Design the closing disc of a DN65 butterfly valve for cold water and mild chemicals. All sizes start where the pipe and stem axes cross.
- Seat: a rubber liner with a 69 mm bore. Flat rubber pads, 32.5 mm above and below the centre, surround the stem. The rubber seals when pressed in by 1 mm.
- Stem: passes right through. Between 32 mm above and below the centre it is a 14 mm square with its corners on an 18 mm circle. It can only be pushed in lengthwise.
- Torque from the stem: 50 N m.
- Pressure on the shut disc: 10 bar, 15 on test.
- Open, a 20 mm ball must pass on either side.
- Quantity: 6,000 a year.

On test, 15 bar on the 69 mm bore pushes with 5.6 kN, and the stem's torque has to enter without crushing the material. Injection-moulded PVC resists the water and chemicals.

The edge is part of a ball of 35.5 mm radius, and the hub ends lie 33.5 mm from the centre: both press 1 mm into the rubber. The plate is only 6.8 mm thick at the hub and 4.8 at the rim. Six 3.6 mm ribs on one face stiffen it where a thick plate would sink. The hub's waist is 25.5 mm across, which leaves nearly 22 mm to the bore on each side when open.

Two core pins form the square hole, but their draft would let the stem bear only locally. A broach therefore makes it parallel, 14.1 mm, through the whole hub. At 50 N m the flats then bear at about 20 MPa.

CAD program (FreeCAD, mm):

```python
"""Disc. Its square hole is broached parallel, so that the stem bears along the whole hub."""

import math

import FreeCAD as App
import Part
from FreeCAD import Vector

SQUARE_PLAY = 0.1
SEAT_R = 34.5
LINER_PAD = 32.5
DISC_SQUEEZE, DISC_ROOT, DISC_RIM, DISC_HUB_D, DISC_HUB_L, DISC_WAIST_D = 1, 6.8, 4.8, 27, 11, 25.5
DISC_RIBS, DISC_RIB_PITCH, DISC_RIB_T = 6, 9, 3.6  # on the far face, they bear the line pressure
STEM_BAR = 18
STEM_DRIVE = 14

X, Y, Z = Vector(1, 0, 0), Vector(0, 1, 0), Vector(0, 0, 1)


def turned(*points, axis=Z):
    """A body of revolution from (radius, height) points."""
    outline = [X * r + axis * h for r, h in points]
    face = Part.Face(Part.makePolygon(outline + outline[:1]))
    return face.revolve(Vector(0, 0, 0), axis, 360)


DISC_R, DISC_END = SEAT_R + DISC_SQUEEZE, LINER_PAD + DISC_SQUEEZE


def disc_ribs():
    waist = DISC_WAIST_D / 2
    draft = waist * math.tan(math.radians(1))
    envelope = turned((0, 0), (DISC_R - 2, 0), (DISC_R - 2, DISC_RIM / 2 - 0.2), (waist, waist - 0.5), (0, waist - 0.5), axis=Y)
    ribs = []
    for k in range(DISC_RIBS):
        z = (k - (DISC_RIBS - 1) / 2) * DISC_RIB_PITCH
        low, high = z - DISC_RIB_T / 2, z + DISC_RIB_T / 2
        section = Part.makePolygon([
            Vector(-DISC_R, 0, low),
            Vector(-DISC_R, 0, high),
            Vector(-DISC_R, waist, high - draft),
            Vector(-DISC_R, waist, low + draft),
            Vector(-DISC_R, 0, low),
        ])
        ribs.append(Part.Face(section).extrude(Vector(2 * DISC_R, 0, 0)).common(envelope))
    return ribs


def disc_skin():
    hub, waist, neck = DISC_HUB_D / 2, DISC_WAIST_D / 2, DISC_END - DISC_HUB_L
    side = [(waist, neck - 5), (hub, neck), (hub, DISC_END), (0, DISC_END)]
    # the web runs 1 mm past the rim, and the sphere trims it
    edge_r = DISC_R + 1
    edge = DISC_RIM / 2 - (DISC_ROOT - DISC_RIM) / 2 / (DISC_R - waist)
    web = turned((0, -DISC_ROOT / 2), (waist, -DISC_ROOT / 2), (edge_r, -edge), (edge_r, edge), (waist, DISC_ROOT / 2), (0, DISC_ROOT / 2), axis=Y)
    barrel = turned(*side, *[(r, -z) for r, z in reversed(side)])
    skin = web.multiFuse([barrel] + disc_ribs()).removeSplitter()
    skin = skin.common(Part.makeSphere(DISC_R))
    return skin.common(Part.makeBox(3 * DISC_R, 3 * DISC_R, 2 * DISC_END, Vector(-1.5 * DISC_R, -1.5 * DISC_R, -DISC_END)))


def drive_square(play, zs):
    """The stem's square, whose corners are what is left of the bar."""
    width, length = STEM_DRIVE + play, zs[1] - zs[0]
    square = Part.makeBox(width, width, length, Vector(-width / 2, -width / 2, zs[0]))
    return square.common(Part.makeCylinder((STEM_BAR + play) / 2, length, Vector(0, 0, zs[0])))


plate = disc_skin().cut(drive_square(SQUARE_PLAY, (-DISC_END, DISC_END)))

result = plate.removeSplitter()
Part.show(result)
```
